- Carries a robot's shoulder drive on the turning output of its base reducer. Datum: that output's face, on the vertical axis.
- Output: 160 mm spigot, nine M10 on 126 mm. The fixed base ends 10 mm below the face, and the reducer's fixed case, 176 mm across, 8 mm below it.
- Shoulder axis: level, 105 mm forward, 172 mm up.
- Shoulder reducer: seat 42 mm toward the arm's side; body 150 mm, 26 mm deep; flange 180 mm; sixteen M8 on 166 mm.
- Its motor: face 4 mm toward the other side; pilot 95 mm, four M8 on 115 mm.
- From 35 mm above the face upward, the arm swings past, 80 mm out on its side.
- Cables rise through a 50 mm sleeve on the axis; two go on to the arm's side.
- Also screwed on: a ring round the sleeve, six M5 on 74 mm; a cable box on the deck, four M6, 59 mm before and 91 mm behind the axis, 100 and 146 mm out on the arm's side; a hood over the motor, three M5 on 186 mm, 28 mm toward the motor's side.
- Setting pins find both zeros: 9 mm in the base, 196.5 mm behind the axis; 8 mm in the upright arm, 106 mm above the shoulder axis.
- A fixed tongue, 22 mm thick with 15 mm buffers, stands at 146 to 178 mm radius, up to 12 mm above the face. It must end the swing at 167° each way.
- Peaks: 1,500 N m at the shoulder, 44 kN at the tongue.
- 300 a year.

The shape is a disc with an upright on it, hollow in several directions, and the stop hits it hard. I sand-cast it in ductile iron, which takes a blow better than grey iron.

The disc is 394 mm across, so that the tongue can run in a hollow beneath it, inside a 10 mm rim. Six ribs stiffen the 9 mm deck and end at 138 mm radius, short of the tongue. A dog under the front widens toward the rim, so each flank meets its buffer squarely.

The upright stays 77 mm from the axis on the arm's side, 3 mm clear of the arm. It is a web with an 11 mm rim round it, and opens into a ring of 100 mm radius for the reducer. The cable hole through the web has flared cast mouths.

The reducer's seat and the motor's pilot are bored from the same side, in line, since the motor's shaft drives the reducer directly. The hub keeps 30 mm of iron over the output's face, for M10 threads 18 mm deep.

CAD program (build123d, mm):

```python
"""Turret. Z runs up from the floor, so the output's face is at z = 328; -X is forward, and -Y is the arm's side.
J1 is the vertical axis, J2 the shoulder's."""

import math
from collections import namedtuple
from functools import cache
from build123d import *

SHOULDER_X, SHOULDER_Z = -105, 500  # J2 from J1 and from the floor
STOCK, DRAFT, LEAD = 3, 1.2, 0.5  # machining stock on castings, their draft, lead-in of seats
PITCH = {3: 0.5, 4: 0.7, 5: 0.8, 6: 1, 8: 1.25, 10: 1.5, 12: 1.75}  # ISO metric coarse
CLEAR = {3: 3.4, 4: 4.5, 5: 5.5, 6: 6.6, 8: 9, 10: 11, 12: 13.5}  # clearance holes
REAM = 0.2
REAM_RUN = 3
PIN_D = 8
CORD_SEAT = (1.95, 1.2)
Motor = namedtuple("Motor", "side length flange pilot circle hole shaft reach key plug")
MOTOR_2000 = Motor(100, 200, 9, 95, 115, 9, 19, 45, 6, 32)  # J1 and J2
MOTOR_PILOT = 3
Reducer = namedtuple("Reducer", "flange thick circle count screw body low high out face out_circle out_count out_screw")
J1_UNIT = Reducer(222, 22, 202, 12, 8, 176, 18, 40, 160, 48, 126, 9, 10)
J2_UNIT = Reducer(180, 20, 166, 16, 8, 150, 26, 36, 144, 42, 130, 16, 8)
J3_UNIT = Reducer(150, 18, 136, 16, 6, 122, 20, 32, 116, 38, 104, 16, 6)
GREASE_WAYS = {J1_UNIT: (116, -20), J2_UNIT: (70, 0), J3_UNIT: (56, 0)}  # three ways through each cycloidal output: their circle, and the first one's angle
TRUNK_HOLE = 36
J1_SEAT = 280
STOP_TONGUE = (22, 62)
BUFFER_H = 15
STOP_ANGLE = 167
J1_PIN_D, J1_PIN_X = 9, 196.5
DISC_D, DISC_LOW, DISC_TOP, DECK_T = 394, 322, 358, 9
RING_R, UPRIGHT_NEAR, UPRIGHT_FAR, WEB_Y, RIM_T = 100, -77, 34, -63, 11
UPRIGHT_FRONT, UPRIGHT_REAR, UPRIGHT_KNEE, RECESS_R = -172, 168, 380, 18
J2_SEAT_Y, J2_MOTOR_Y, HOOD_Y = -42, 4, 28
J2_PIN_R, EYE_R, EYE_T, DISC_RIB_R = 106, 10, 14, 138
EYE_Z = SHOULDER_Z + J2_PIN_R
SLEEVE_D = 50
SLEEVE_COLLAR = (64, 4)
DECK_RING_CIRCLE = 74
WEB_HOLE_X, WEB_HOLE_Z = 20, 388
WEB_HOLE_FLARE = 3
HOOD_PLATE_D = 202
HOOD_CIRCLE = 186
UP = (Align.CENTER, Align.CENTER, Align.MIN)
DOWN = (Align.CENTER, Align.CENTER, Align.MAX)
WAYS = {"+X": (1, 0, 0), "-X": (-1, 0, 0), "+Y": (0, 1, 0), "-Y": (0, -1, 0), "+Z": (0, 0, 1), "-Z": (0, 0, -1)}


def facing(way, x=0, y=0, z=0):
    """A face at a point, looking that way. Its own x runs along X, or along Y if it looks along X."""
    return Plane((x, y, z), x_dir=(0, 1, 0) if "X" in way else (1, 0, 0), z_dir=WAYS[way])


def spots(face, points):
    return [Plane(face.from_local_coords((u, v, 0)), face.x_dir, face.z_dir) for u, v in points]


def polar(r, angle):
    return r * math.cos(math.radians(angle)), r * math.sin(math.radians(angle))


def circle_of(face, d, count, start=0):
    return spots(face, [polar(d / 2, start + 360 * k / count) for k in range(count)])


def raised(places, by):
    return [place.offset(by) for place in places]


def bore(face, d, depth, over=0, seat=False):
    """A round recess with a flat floor; over clears stock above the face; a seat is finished to size and led in."""
    with Locations(face.offset(over)):
        Cylinder(d / 2, depth + over, align=DOWN, mode=Mode.SUBTRACT)
    if seat:
        lead_in(face, d, depth)


def lead_in(face, d, depth):
    with Locations(face):
        Cone(d / 2 - LEAD, d / 2 + LEAD, 2 * LEAD, align=DOWN, mode=Mode.SUBTRACT)


def seal_seat(face, d):
    """The step for a face O-ring of that bore; gives its floor."""
    bore(face, d + 2 * CORD_SEAT[0], CORD_SEAT[1])
    return face.offset(-CORD_SEAT[1])


def pocket(face, w, h, r, depth, over=0):
    extrude(face.offset(over) * outline(w, h, r), amount=-depth - over, mode=Mode.SUBTRACT)


def drilled(places, d, depth, over=0):
    with Locations(*raised(places, over)):
        Cylinder(d / 2, depth + over, align=DOWN, mode=Mode.SUBTRACT)


def reamed(places, d, depth, over=0):
    """H7 holes for dowels and setting pins."""
    with Locations(*raised(places, over)):
        Cylinder(d / 2, depth + over, align=DOWN, mode=Mode.SUBTRACT)
        Cylinder((d - REAM) / 2, depth + over + REAM_RUN, align=DOWN, mode=Mode.SUBTRACT)


def tapped(places, m, depth, over=0, through=False):
    """Threads at their major diameter; a blind one is drilled three pitches deeper."""
    with Locations(*raised(places, over)):
        Cylinder(m / 2, depth + over, align=DOWN, mode=Mode.SUBTRACT)
        if not through:
            Cylinder(tap_drill(m) / 2, depth + over + 3 * PITCH[m], align=DOWN, mode=Mode.SUBTRACT)


def tap_drill(m):
    return round(m - PITCH[m] + 0.01, 1)


def outline(w, h, r):
    return shape_of([(u * w / 2, v * h / 2, r) for u, v in ((-1, -1), (1, -1), (1, 1), (-1, 1))])


def shape_of(points):
    """A face from corners (x, y), or (x, y, radius); a negative radius is a chamfer."""
    corners, points = points, []
    for before, p, after in zip(corners[-1:] + corners[:-1], corners, corners[1:] + corners[:1]):
        if len(p) == 3 and p[2] < 0:
            points += [tuple(a - (b - a) * p[2] / math.dist(p[:2], q[:2]) for a, b in zip(p[:2], q)) for q in (before, after)]
        else:
            points.append(p)
    if sum(a[0] * b[1] - b[0] * a[1] for a, b in zip(points, points[1:] + points[:1])) < 0:
        points = points[::-1]
    face = Face(Wire.make_polygon([p[:2] for p in points]))
    for x, y, r in (p for p in points if len(p) == 3):
        face = face.fillet_2d(r, [face.vertices().sort_by_distance((x, y, 0))[0]])
    return face if face.normal_at().Z > 0 else -face


def turned(profile, place=Plane.XY, mode=Mode.ADD):
    """Revolves corners (r, z) or (r, z, radius) about the z of a place."""
    revolve(place.location * (Plane.XZ * shape_of(profile)), axis=Axis(place.origin, place.z_dir), mode=mode)


def level(part, axis, at):
    """The edges of a part that lie wholly in one plane."""
    return ShapeList(e for e in part.edges() if all(abs((e @ t).dot(axis.direction) - at) < 1e-3 for t in (0, 0.4, 1)))


J1_OUTLET = facing("+Z", *polar(GREASE_WAYS[J1_UNIT][0] / 2, GREASE_WAYS[J1_UNIT][1]), DISC_TOP)
J2_INLET = facing("+Y", SHOULDER_X - 64, J2_MOTOR_Y, SHOULDER_Z)
TURRET_EARTH = Plane(facing("+Y", SHOULDER_X + 64, J2_MOTOR_Y, SHOULDER_Z).location * Rot(0, 0, 90))
J1_OUT_FACE = facing("-Z", z=J1_SEAT + J1_UNIT.face)
J2_SEAT = facing("-Y", SHOULDER_X, J2_SEAT_Y, SHOULDER_Z)
J2_MOTOR_FACE = facing("+Y", SHOULDER_X, J2_MOTOR_Y, SHOULDER_Z)
HOOD_FACE = facing("+Y", SHOULDER_X, HOOD_Y, SHOULDER_Z)
HOOD_SCREWS = [polar(HOOD_CIRCLE / 2, angle) for angle in (-52, -112, -172)]
TURRET_BOX_FEET = [(-59, -146), (-59, -100), (91, -146), (91, -100)]


def upright_profile(inset=0):
    """The turret's upright from the side: a ring round J2, a waisted leg before it and a long slope behind. With an inset, its recess, which ends round."""
    r = RING_R - inset
    reach = math.hypot(UPRIGHT_REAR - SHOULDER_X, SHOULDER_Z - UPRIGHT_KNEE)
    slope = math.degrees(math.atan2(SHOULDER_Z - UPRIGHT_KNEE, UPRIGHT_REAR - SHOULDER_X) + math.asin(RING_R / reach))
    u, v = polar(r, 90 - slope)
    touch, rear = (SHOULDER_X + u, SHOULDER_Z + v), UPRIGHT_REAR - inset
    knee = touch[1] - (rear - touch[0]) * math.tan(math.radians(slope))
    toe = rear + (knee - DISC_TOP) / math.tan(math.radians(slope))
    foot = [(UPRIGHT_FRONT + inset - 2, DISC_TOP), (toe, DISC_TOP, RECESS_R)] if inset else [(UPRIGHT_FRONT - 2, DISC_TOP - 8), (rear + 1, DISC_TOP - 8), (rear, knee, 12)]
    with BuildSketch() as profile:
        with Locations((SHOULDER_X, SHOULDER_Z)):
            Circle(r)
        add(shape_of([*foot, touch, (UPRIGHT_FRONT + inset, SHOULDER_Z)]))
        fillet(profile.vertices().filter_by(lambda p: p.X < UPRIGHT_FRONT + inset + 1 and DISC_TOP + 10 < p.Y < SHOULDER_Z - 10), 60 + inset)
    return Plane.XZ * profile.face()


@cache
def turret_hollow():
    """The recess in the upright's far side, round the J2 housing and down to the deck."""
    throat, mouth, web = TRUNK_HOLE / 2, TRUNK_HOLE / 2 + WEB_HOLE_FLARE + 3, WEB_Y - UPRIGHT_NEAR - 1
    with BuildPart() as hollow:
        extrude(Pos(0, WEB_Y, 0) * upright_profile(RIM_T), amount=UPRIGHT_FAR - WEB_Y + 10, dir=(0, 1, 0))
        turned([(0, -80), (RING_R, -80), (RING_R, STOCK), (0, STOCK)], J2_MOTOR_FACE, Mode.SUBTRACT)
        for x in (SHOULDER_X - 22, SHOULDER_X + 28):  # ribs under the housing
            with Locations((x, WEB_Y, DISC_TOP)):
                Box(9, 90, 50, align=UP, mode=Mode.SUBTRACT)
        turned([(0, -3), (mouth, -3), (throat, WEB_HOLE_FLARE, 4), (throat, web - WEB_HOLE_FLARE, 4), (mouth, web + 3), (mouth, 25), (0, 25)],
               facing("-Y", WEB_HOLE_X, WEB_Y, WEB_HOLE_Z))  # the trunks pass here, at a slant
    return hollow.part


@cache
def turret_outside():
    lean = (EYE_Z - DISC_TOP) * math.tan(math.radians(1))
    with BuildPart() as upright:
        extrude(upright_profile(), amount=100, both=True)
        extrude(Plane.YZ * shape_of([(UPRIGHT_NEAR, DISC_TOP - 8), (UPRIGHT_FAR, DISC_TOP - 8), (UPRIGHT_FAR - lean, EYE_Z), (UPRIGHT_NEAR + lean, EYE_Z)]), amount=300, both=True, mode=Mode.INTERSECT)
        fillet([e for e in upright.edges() if e.bounding_box().size.Y < 20 and e.center().Z > DISC_TOP - 7], 4)
    with BuildPart() as turret:
        turned([(0, DISC_LOW - STOCK), (DISC_D / 2, DISC_LOW - STOCK), (DISC_D / 2 - 1, DISC_TOP, 4), (0, DISC_TOP)])
        add(upright.part)
        fillet(level(turret, Axis.Z, DISC_TOP).filter_by(lambda e: math.hypot(e.center().X, e.center().Y) < DISC_D / 2 - 8), 4)
        with BuildSketch(facing("-Y", SHOULDER_X, UPRIGHT_NEAR + lean + 1, EYE_Z)):  # eye for the setting pin of J2
            add(shape_of([(-EYE_R - 16, -15), (EYE_R + 16, -15), (0, EYE_R + 6, EYE_R - 1)]))
        extrude(amount=-EYE_T)
    return turret.part


def dog_outline():
    """The dog under the front of the disc: a rib that widens to the rim, so that each flank meets its buffer squarely."""
    (run, rise), buffer, rib, rim = polar(1, 180 - STOP_ANGLE), STOP_TONGUE[0] / 2 + BUFFER_H, 5, DISC_D / 2
    side = [(0, rib), (-(rib * run + buffer) / rise, rib), (-rim, (rim * rise - buffer) / run)]
    return shape_of(side + [(x, -y) for x, y in side[::-1]])


@cache
def turret_casting():
    low, top, hub, rim = Plane.XY.offset(DISC_LOW - STOCK), DISC_TOP - DECK_T - DISC_LOW + STOCK, J1_UNIT.out / 2 + 8, DISC_D / 2 - 10
    with BuildPart() as underside:  # hollow between six ribs; the stop's tongue runs round outside them
        turned([(hub, 0), (rim, 0), (rim - 1, top, 2), (hub + 1.5, top, 4)], low)
        for angle in range(30, 360, 60):
            extrude(low * Rot(0, 0, angle) * Pos(DISC_RIB_R / 2, 0) * outline(DISC_RIB_R, 10, 4.9), amount=top, taper=-3, mode=Mode.SUBTRACT)
        extrude(low * dog_outline(), amount=top, taper=-DRAFT, mode=Mode.SUBTRACT)
    with BuildPart() as turret:
        add(turret_outside())
        add(turret_hollow(), mode=Mode.SUBTRACT)
        add(underside.part, mode=Mode.SUBTRACT)
        add(shoulder_core(), mode=Mode.SUBTRACT)
    return turret.part


def shoulder_core():
    cup, spigot, pilot = J2_UNIT.flange / 2 - 2, J2_UNIT.body / 2 - STOCK, MOTOR_2000.pilot / 2 - STOCK
    with BuildPart() as core:
        turned([(0, -60), (pilot, -60), (pilot, 1 - J2_UNIT.low), (spigot, 1 - J2_UNIT.low, 3), (spigot, STOCK), (cup, STOCK, 3), (cup, 40), (0, 40)], J2_SEAT)
    return core.part


under, wall = facing("-Z", z=DISC_LOW), J2_MOTOR_Y - J2_SEAT_Y - J2_UNIT.low - 2
with BuildPart() as turret:
    add(turret_casting())
    bore(under, DISC_D + 16, 0, STOCK)
    bore(under, J1_UNIT.out, J1_OUT_FACE.origin.Z - DISC_LOW, seat=True)
    bore(J1_OUT_FACE, SLEEVE_COLLAR[0] + 1, SLEEVE_COLLAR[1])
    bore(J1_OUT_FACE.offset(-SLEEVE_COLLAR[1]), SLEEVE_D, DISC_TOP - J1_OUT_FACE.origin.Z - SLEEVE_COLLAR[1] + 1, seat=True)
    tapped(circle_of(J1_OUT_FACE, J1_UNIT.out_circle, J1_UNIT.out_count), 10, 18)
    tapped([facing("-Z", J1_OUTLET.origin.X, J1_OUTLET.origin.Y, J1_OUT_FACE.origin.Z)], 8, DISC_TOP - J1_OUT_FACE.origin.Z, through=True)
    pocket(facing("-Z", J1_PIN_X + 4, z=DISC_LOW), J1_PIN_D + 8, J1_PIN_D, 4.2, DISC_TOP - DISC_LOW + 1)  # notch for the setting pin of J1
    tapped([facing("+X", DISC_D / 2 - 1, -16, (DISC_LOW + DISC_TOP) / 2)], 4, 5, 1)  # left open
    drilled(circle_of(J1_OUT_FACE, DECK_RING_CIRCLE, 6), CLEAR[5], 18)
    tapped(circle_of(J1_OUT_FACE.offset(-18), DECK_RING_CIRCLE, 6), 5, 12, through=True)
    tapped([facing("-Z", x, y, DISC_TOP - DECK_T) for x, y in TURRET_BOX_FEET], 6, DECK_T, through=True)
    bore(J2_SEAT.offset(30), J2_UNIT.flange + 2, 30, 7)
    bore(J2_SEAT, J2_UNIT.body, J2_UNIT.low + 2, seat=True)
    bore(J2_SEAT.offset(-J2_UNIT.low - 2), MOTOR_2000.pilot, wall + STOCK + 1, seat=True)  # in line with the reducer's seat
    tapped(circle_of(J2_SEAT, J2_UNIT.circle, J2_UNIT.count, 11.25), 8, 18)
    reamed([facing("-Y", SHOULDER_X, UPRIGHT_NEAR + 4, EYE_Z)], PIN_D, EYE_T + 3)
    bore(HOOD_FACE, HOOD_PLATE_D + 4, 0, 7)
    bore(J2_MOTOR_FACE, 150, 0, STOCK)
    lead_in(seal_seat(J2_MOTOR_FACE, MOTOR_2000.pilot), MOTOR_2000.pilot, MOTOR_PILOT)
    tapped(circle_of(J2_MOTOR_FACE, MOTOR_2000.circle, 4, 45), 8, 13)
    tapped([J2_INLET], 8, wall + 2, through=True)
    tapped([*spots(HOOD_FACE, HOOD_SCREWS), TURRET_EARTH], 5, 10)

result = turret.part
```
